The inner 200 mm of a drone's port wing is a foam moulding, open underneath. Your part closes it after the tubes and wiring are in, and completes the lower wing surface. Quantity: 1,000 a year.

Datum: root face, chord plane, and the axis of the front sleeve, which lies in the chord plane. The opening runs from 86 mm ahead to 120 mm behind that axis and flares 1° downward. The lower surface lies up to 11.4 mm below the chord plane. Sleeves of 13 mm and, 70 mm aft, 7 mm run the full length, half sunk into your part. A servo lead runs 16 mm aft of datum in a channel above the plane. At the root, a plug in an 11 x 6 mm socket and its folded lead need a space 62 x 31 mm and 12.5 mm high, starting 10 mm aft; 7 mm of that is above the plane. Air load is 260 Pa at 6 g. Keep it light.

Light weight, a curved outside and a glued joint to foam all call for the same moulded bead foam. The top is flat on the chord plane, so the mould parts there.

The cover is cored from above into six cells, with a 4 mm skin and a 5 mm middle rib. The widest cell is about 81 x 72 mm; 260 Pa bends its skin to about 0.03 MPa.

Two full-length webs stay between the cells. The front one holds half of the 13 mm sleeve and forms the floor of the lead's channel; the rear one holds the 7 mm sleeve. The grooves allow 0.1 mm for glue all round.

The plug's well is sunk 5.5 mm at the root, which completes the 12.5 mm height. Its outer end rises over 20 mm to the channel floor, so a plug slides in without catching.

The long edges taper 1° the opposite way to the opening. They start with room and close to 0.1 mm at the chord plane.

The model, in CadQuery:

```python
"""Port extension cover.

x runs outboard from the aircraft's centreline, y aft and z up. The brief's datum lies at x = 195 (root face), y = 40 (axis of the front sleeve) and z = 65 (chord plane).
"""

import math
import cadquery as cq

Z0 = 65  # chord plane
DRAFT = 2
GLUE = 0.1  # bond line
SKIN, RIB = 4, 5
UPPER_FOIL, LOWER_FOIL = (0.175, 0.195, 0.075), (0.11, 0.088, 0.10)
TRAILING_EDGE = 3.2  # the thinnest wall that beads fill
ROOT_X = 195
PANEL_X = 395
# x, leading edge, trailing edge
EXTENSION_ROWS = [(ROOT_X, -65, 214), (215, -61, 217), (240, -60, 218), (280, -65, 216), (320, -71, 213), (355, -71, 212), (PANEL_X, -63, 216)]
MAIN_SPAR, REAR_SPAR = (40, 13), (110, 7)  # y and sleeve diameter
COVER_Y = (-46, 160)
COVER_GAP = 0.45
EXTENSION_RIBS = (219, 305, 391)
LEAD_Y, LEAD_WAY = 56, 12  # the channel's width, which passes a plug
WELL = (62, 31)
WELL_FUNNEL = 20
WELL_Z = Z0 - 5.5


def between(rows, at):
    """The row at that station, on curves that pass through the given rows and never overshoot them."""
    rates = [[(v - u) / (b[0] - a[0]) for u, v in zip(a, b)] for a, b in zip(rows, rows[1:])]
    slopes = [rates[0], *([2 * p * q / (p + q) if p * q > 0 else 0 for p, q in zip(a, b)] for a, b in zip(rates, rates[1:])), rates[-1]]
    k = min(max(sum(r[0] <= at for r in rows) - 1, 0), len(rows) - 2)
    h = rows[k + 1][0] - rows[k][0]
    t = (at - rows[k][0]) / h
    return [(1 + 2 * t) * (1 - t) ** 2 * a + t * (1 - t) ** 2 * h * p + t * t * (3 - 2 * t) * b + t * t * (t - 1) * h * q
            for a, b, p, q in zip(rows[k], rows[k + 1], slopes[k], slopes[k + 1])]


def steps(start, end, count):
    return [start + (end - start) * k / count for k in range(count + 1)]


def foil(p, side):
    """Height of the upper (1) or lower (-1) skin at the share p of the chord, in chords."""
    a, b, c = UPPER_FOIL if side > 0 else LOWER_FOIL
    return side * math.sqrt(p) * (1 - p) * (a * (1 - p) ** 2 + 2 * b * p * (1 - p) + c * p * p)


def skin_point(row, p, side):
    x, lead, trail = row
    y = lead + p * (trail - lead)
    return cq.Vector(x, y, Z0 + (trail - lead) * foil(p, side) + side * p * TRAILING_EDGE / 2)


def wing_z(x, y, side):
    row = between(EXTENSION_ROWS, x)
    return skin_point(row, (y - row[1]) / (row[2] - row[1]), side).z


def wing_section(row):
    spots = steps(0, 1, 12)
    upper, lower = ([skin_point(row, t * t, side) for t in spots] for side in (1, -1))
    return cq.Wire.assembleEdges([
        cq.Edge.makeSpline(upper, parameters=spots),
        cq.Edge.makeSpline(lower, parameters=spots),
        cq.Edge.makeLine(upper[-1], lower[-1]),
    ])


def extension_skin():
    return cq.Solid.makeLoft([wing_section(between(EXTENSION_ROWS, x)) for x in steps(ROOT_X, PANEL_X, 8)])


def sleeve_groove(y, diameter):
    return (
        cq.Workplane("YZ", origin=(ROOT_X - 2, y, Z0))
        .circle(diameter / 2 + GLUE)
        .extrude(PANEL_X - ROOT_X + 4)
    )


def lead_well():
    """Its outer end narrows to the channel, and its floor rises to it, so that a plug slides in."""
    front, end = LEAD_Y - LEAD_WAY / 2, ROOT_X + WELL[0]
    throat = end + WELL_FUNNEL + 2
    points = [(ROOT_X - 2, front), (throat, front), (throat, front + LEAD_WAY - 1), (end, front + WELL[1]), (ROOT_X - 2, front + WELL[1])]
    plan = cq.Wire.makePolygon([cq.Vector(x, y, WELL_Z) for x, y in points], close=True)
    plan = plan.fillet2D(1, plan.Vertices())

    # the well widens toward its mouth
    height = Z0 + 1 - WELL_Z
    mouth = plan.offset2D(height * math.tan(math.radians(DRAFT)), "intersection")[0].translate(cq.Vector(0, 0, height))
    well = cq.Workplane(obj=cq.Solid.makeLoft([plan, mouth], True))

    rise = Z0 - WELL_Z
    ramp = (
        cq.Workplane("XZ")
        .polyline([
            (end - WELL_FUNNEL, WELL_Z - rise),
            (end + 2 * WELL_FUNNEL, WELL_Z - rise),
            (end + 2 * WELL_FUNNEL, WELL_Z + 2 * rise),
        ])
        .close()
        .extrude(200, both=True)
    )
    return well.cut(ramp)


def cell(x0, x1, front, back):
    """A cored cell between two ribs, from the chord plane to the skin."""
    lean, sections = math.tan(math.radians(DRAFT)), []
    for x, inward in zip(steps(x0, x1, 2), (1, 0, -1)):
        depths = [(y, Z0 - wing_z(x, y, -1) - SKIN) for y in steps(front + 0.5, back - 0.5, 5)]
        roof = [cq.Vector(x + inward * lean * (deep + 1), y, Z0 - deep) for y, deep in depths]
        corners = [roof[-1], cq.Vector(x, back, Z0 + 1), cq.Vector(x, front, Z0 + 1), roof[0]]
        sections.append(cq.Wire.assembleEdges([
            cq.Edge.makeSpline(roof, parameters=steps(0, 1, 5)),
            *(cq.Edge.makeLine(a, b) for a, b in zip(corners, corners[1:])),
        ]))
    return cq.Solid.makeLoft(sections)


def bays(ribs):
    return [(a + RIB / 2, b - RIB / 2) for a, b in zip(ribs, ribs[1:])]


MAIN_WEB = (MAIN_SPAR[0] - MAIN_SPAR[1] / 2 - 3, LEAD_Y + LEAD_WAY / 2 + SKIN)  # it takes in the lead's channel
REAR_WEB = (REAR_SPAR[0] - REAR_SPAR[1] / 2 - 3, REAR_SPAR[0] + REAR_SPAR[1] / 2 + 3)


def extension_cells():
    spans = [(COVER_Y[0] + RIB, MAIN_WEB[0]), (MAIN_WEB[1], REAR_WEB[0]), (REAR_WEB[1], COVER_Y[1] - RIB)]
    return [cell(*bay, *span) for bay in bays(EXTENSION_RIBS) for span in spans]


def extension_cover_outer():
    front, back = COVER_Y[0] + COVER_GAP, COVER_Y[1] - COVER_GAP
    flare = 20 * math.tan(math.radians(1))
    opening = (
        cq.Workplane("YZ", origin=(ROOT_X - 5, 0, 0))
        .polyline([(front, Z0 - 20), (back, Z0 - 20), (back + flare, Z0), (front - flare, Z0)])
        .close()
        .extrude(PANEL_X - ROOT_X + 10)
    )
    return cq.Workplane(obj=extension_skin()).intersect(opening)


def make_port_extension_cover():
    cover = extension_cover_outer()
    for room in [sleeve_groove(*MAIN_SPAR), sleeve_groove(*REAR_SPAR), *extension_cells(), lead_well()]:
        cover = cover.cut(room)
    return cover


result = make_port_extension_cover()
```
